Background: the stator of a small outrunner motor is a bonded pile of thin sheets, 4.9 mm high, wound with wire. This is the sheet. Datum: motor axis.

- Fits over an 11 mm tube with a flat 5.3 mm from the axis. The flat must line up the sheets and pass 0.125 N m to the tube.
- Turns inside 14 magnets whose faces lie 11.2 mm from the axis. The smaller the gap, the more torque.
- Twelve coils, each of 10 turns of 0.475 mm enamelled wire, are wound in place over a 0.15 mm insulating coat.
- The rotor reaches 27,000 rpm.
- 112,000 sheets a year.

Fourteen poles at 27,000 rpm make the field alternate at 27,000 / 60 x 7 = 3,150 Hz, so eddy currents decide the material: thin insulated electrical steel, 0.35 mm, fourteen to a stack. At 112,000 a year it is stamped.

The outside is 22 mm across, which leaves a 0.2 mm air gap. Twelve teeth are 1.9 mm wide. The ring behind the slots is 1.0 mm at its narrowest: it carries half a tooth's flux each way, so it needs about 0.95 mm.

Each tooth ends in a shoe that spreads the flux and keeps the coil on. The slot mouths are 1.3 mm wide, enough for the coated edges and the 0.475 mm wire to pass. The slots' inner corners are rounded.

The bore is 11.05 mm with a matching flat, a close slide fit with room for adhesive.

The part in FreeCAD (millimetres):

```python
"""Lamination."""

import math
import FreeCAD as App
import Part
from FreeCAD import Vector

TUBE_D = 11
TUBE_FLAT = TUBE_D / 2 - 0.2  # lines the laminations up, clocks the stator and takes its torque
STATOR_D = 22
LAMINATION_T = 0.35
GLUE = 0.05
TEETH, TOOTH_W, YOKE_R, SHOE_R, SLOT_MOUTH = 12, 1.9, 6.5, 10.2, 1.3


def turned(point, angle):
    spot = App.Rotation(Vector(0, 0, 1), angle).multVec(Vector(*point, 0))
    return spot.x, spot.y


def both_sides(half):
    """A closed list of corners from its left half."""
    return half + [(x, -y, r) for x, y, r in half[::-1] if y]


def outline(corners):
    """The face inside anticlockwise corners (x, y, radius)."""
    spots, ends = [Vector(x, y, 0) for x, y, _ in corners], []
    for i, (spot, (_, _, radius)) in enumerate(zip(spots, corners)):
        come, go = (spot - spots[i - 1]).normalize(), (spots[(i + 1) % len(spots)] - spot).normalize()
        turn = math.atan2(come.cross(go).z, come.dot(go))
        out = Vector(come.y + go.y, -come.x - go.x, 0).normalize()
        reach = radius * abs(math.tan(turn / 2))
        middle = spot - out * (math.copysign(radius, turn) * (1 / math.cos(turn / 2) - 1))
        ends.append((spot - come * reach, middle, spot + go * reach, radius))
    edges = []
    for (_, _, last, _), (start, middle, end, radius) in zip(ends[-1:] + ends, ends):
        edges.append(Part.LineSegment(last, start).toShape())
        if radius:
            edges.append(Part.Arc(start, middle, end).toShape())
    return Part.Face(Part.Wire(edges))


def stator_slot():
    """The corners of the slot that lies along +x."""
    half = 180 / TEETH
    foot, shoulder = (turned((along, -TOOTH_W / 2), half) for along in (YOKE_R, SHOE_R))
    side = [(STATOR_D / 2 + 0.5, SLOT_MOUTH / 2, 0), (SHOE_R + 0.1, SLOT_MOUTH / 2, 0), (*shoulder, 0.2), (*foot, 0.3)]
    return both_sides(side)


def stator_bore():
    radius, flat = (TUBE_D + GLUE) / 2, TUBE_FLAT + GLUE / 2
    y = math.sqrt(radius**2 - flat**2)
    top, bottom = Vector(flat, y, 0), Vector(flat, -y, 0)
    arc = Part.Arc(top, Vector(-radius, 0, 0), bottom).toShape()
    return Part.Face(Part.Wire([arc, Part.LineSegment(bottom, top).toShape()]))


up = Vector(0, 0, LAMINATION_T)
slot = outline(stator_slot()).extrude(up)
slots = [slot.rotated(Vector(0, 0, 0), Vector(0, 0, 1), i * 360 / TEETH) for i in range(TEETH)]

lamination = Part.makeCylinder(STATOR_D / 2, LAMINATION_T)
lamination = lamination.cut(stator_bore().extrude(up))
lamination = lamination.cut(slots)

result = lamination
Part.show(result)
```
